A rack-mounted patch panel needs a lid that closes its top and rear and comes off with a screwdriver while twelve cables of up to 8 mm stay tied to the shelf at 17.8 mm pitch. From the middle of the front's bottom edge, the tray is 216 mm wide over 1.2 mm walls, whose tops are 35 mm up to 24 mm back, then fall at 45 degrees to 17 mm and end 74 mm back; a front flange 199.5 mm wide and 8 mm deep has its underside 42.8 mm up; the rear shelf is 15 mm up, with M3 threads at ±71.2 mm, 82 mm back, and a central earth screw there reaching 19 mm up. Jacks inside reach 28.7 mm, the top may not pass 44.45 mm, both pieces are painted, and 20,000 are needed a year.

With the cables tied down, the lid can only leave upwards, so its rear wall has notches open at the bottom, 10 mm wide and reaching 10 mm above the shelf. The front is held without screws: a lip lies under the flange and is freed by sliding back about 7 mm. A notch 6 mm high clears the earth screw on the way.

I use 1.2 mm galvanised DX51D, die-cut, folded and powder coated. The skirts follow the tray's walls with a gap of at least 0.4 mm, room for two coats and the scatter of the folds.

Two guides turned down from the lip reach to 0.4 mm from each wall. Their lower ends taper by 3 mm, so a lid set down crooked centres itself, and they stop at 29.5 mm, above the jacks. Two teeth of the rear wall, 7.8 mm wide, run on as feet with 4.4 x 3.4 mm slots for the screws.

CAD program (CadQuery, mm):

```python
"""Cover."""

from math import radians, tan
import cadquery as cq

T, BEND_R, RELIEF = 1.2, 1.2, 1.2
OUTER_R = BEND_R + T
SEAM = 0.4  # room for two coats of powder and for the scatter of the folds
HEIGHT = 44
FLANGE_W, FLANGE_D = 199.5, 8
CASE_W = 216
CASE_D = 74
FLOOR_W = CASE_W - 2 * OUTER_R
SIDE_HIGH = 35
SIDE_LOW = 17
SLOPE_Y = 24  # here the seam begins to fall at 45 degrees
SHELF_Z, SHELF_R = 15, 2
CABLE_PITCH = 17.8  # of the cables, and so of their notches
LIP_Y, LIP_R, LIP_SLOPE = 3.8, 1, 30  # the lip presses on the flange's underside
GUIDE_W, GUIDE_Z, GUIDE_LEAD = 10, (29.5, 38.5), 3  # two guides, which centre the cover between the side walls
NOTCH_W, NOTCH_H, EARTH_NOTCH_H = 10, 10, 6  # cable entries, and room to slide over the earth screw
FOOT_X, FOOT_Y, FOOT_END, FOOT_SLOT = 4 * CABLE_PITCH, 82, 86.5, 4.4  # screwed feet
M3_CLEAR = 3.4
PORTS = 12


def row(count, pitch):
    return [(i - (count - 1) / 2) * pitch for i in range(count)]


CABLE_X = row(PORTS, CABLE_PITCH)
FEET = [(-FOOT_X, FOOT_Y), (FOOT_X, FOOT_Y)]


def folded(section, points, t, radius):
    """The section of a sheet whose middle follows the points, with this inside radius."""
    points = [cq.Vector(*p) for p in points]
    along = (points[1] - points[0]).normalized()
    section = section.moveTo(points[0].x + along.y * t / 2, points[0].y - along.x * t / 2)
    # up the left side of the sheet, and back down the other
    for path in (points, points[::-1]):
        legs = [(b - a).normalized() for a, b in zip(path, path[1:])]
        sides = [cq.Vector(-leg.y, leg.x) * (t / 2) for leg in legs]
        start, end = path[0] + sides[0], path[-1] + sides[-1]
        section = section.lineTo(start.x, start.y)
        for i, corner in enumerate(path[1:-1]):
            into, out = legs[i], legs[i + 1]
            reach = (radius + t / 2) * tan(into.getAngle(out) / 2)
            bend = corner - into * reach + sides[i]
            after = corner + out * reach + sides[i + 1]
            section = section.lineTo(bend.x, bend.y).tangentArcPoint((after.x, after.y), relative=False)
        section = section.lineTo(end.x, end.y)
    return section.close()


mid = T / 2
top, x, rear = HEIGHT - mid, CASE_W / 2 - mid, CASE_D + SEAM + mid
top_end, lip_w, ramp = rear - mid - BEND_R, FLANGE_W + 2 * SEAM - 2 * RELIEF, FLANGE_D + SEAM
lip, ramp_end, guide = top - T, ramp + T / tan(radians(LIP_SLOPE)), LIP_Y - LIP_R - mid
lip_root = ramp_end + (LIP_R + mid) * tan(radians(LIP_SLOPE / 2))

# top and skirts
cover = folded(
    cq.Workplane("XZ", origin=(0, T, 0)),
    [(-x, HEIGHT - 2 * OUTER_R), (-x, top), (x, top), (x, HEIGHT - 2 * OUTER_R)], T, BEND_R,
).extrude(-(top_end - T))
low, high, slope = SIDE_LOW + SEAM, SIDE_HIGH + SEAM, SLOPE_Y + SEAM
for skirt_x in (-x, x):
    cover = cover.union(
        cq.Workplane("YZ", origin=(skirt_x, 0, 0))
        .polyline([(T, high), (slope, high), (slope + high - low, low), (CASE_D, low),
                   (CASE_D, HEIGHT - OUTER_R), (T, HEIGHT - OUTER_R)])
        .close()
        .extrude(mid, both=True)
    )

# notch for the flange, and the lip that tucks under it
cover = cover.cut(
    cq.Workplane("XY", origin=(0, 0, HEIGHT)).rect(lip_w + 2 * RELIEF, 2 * lip_root).extrude(-T)
)
cover = cover.union(
    folded(cq.Workplane("YZ"), [(LIP_Y, lip), (ramp, lip), (ramp_end, top), (top_end, top)], T, LIP_R)
    .extrude(lip_w / 2, both=True)
)

# guides, turned down from the lip's ends
for guide_x in row(2, lip_w - GUIDE_W):
    cover = cover.union(
        folded(cq.Workplane("YZ", origin=(guide_x, 0, 0)),
               [(LIP_Y + T, lip), (guide, lip), (guide, GUIDE_Z[1])], T, LIP_R)
        .extrude(GUIDE_W / 2, both=True)
    )
reach = CASE_W / 2 - T - SEAM
inner = lip_w / 2 - GUIDE_W
plate = (
    cq.Workplane("XZ", origin=(0, guide, 0))
    .polyline([(inner, GUIDE_Z[0]), (reach - GUIDE_LEAD, GUIDE_Z[0]), (reach, GUIDE_Z[0] + GUIDE_LEAD),
               (reach, GUIDE_Z[1]), (inner, GUIDE_Z[1])])
    .close()
    .extrude(mid, both=True)
)
cover = cover.union(plate).union(plate.mirror("YZ"))

# rear wall, notched for the cables and the earth screw
cover = cover.union(
    folded(cq.Workplane("YZ"), [(lip_root, top), (rear, top), (rear, SIDE_HIGH)], T, BEND_R)
    .extrude(FLOOR_W / 2, both=True)
)
wall_low, wall_high = SHELF_Z + SEAM, HEIGHT - OUTER_R
wall = (
    cq.Workplane("XZ", origin=(0, rear, 0))
    .moveTo(0, (wall_low + wall_high) / 2)
    .rect(CASE_W, wall_high - wall_low)
    .extrude(mid, both=True)
    .pushPoints([(cable_x, SHELF_Z) for cable_x in CABLE_X])
    .slot2D(2 * NOTCH_H, NOTCH_W, 90)
    .cutBlind(T, both=True)
    .pushPoints([(0, SHELF_Z)])
    .rect(CABLE_PITCH, 2 * EARTH_NOTCH_H)
    .cutBlind(T, both=True)
    .pushPoints([(foot_x, SHELF_Z) for foot_x, _ in FEET])
    .rect(CABLE_PITCH, 2 * OUTER_R)
    .cutBlind(T, both=True)
)
cover = cover.union(wall)

# two of the wall's teeth run on as feet
for foot_x, _ in FEET:
    cover = cover.union(
        folded(cq.Workplane("YZ", origin=(foot_x, 0, 0)),
               [(rear, SHELF_Z + NOTCH_H), (rear, SHELF_Z + mid), (FOOT_END, SHELF_Z + mid)], T, BEND_R)
        .extrude((CABLE_PITCH - NOTCH_W) / 2, both=True)
    )
cover = cover.edges("|Z and >Y").fillet(SHELF_R)
cover = cover.cut(
    cq.Workplane("XY", origin=(0, 0, SHELF_Z))
    .pushPoints(FEET)
    .slot2D(FOOT_SLOT, M3_CLEAR, 90)
    .extrude(T)
)

result = cover
```
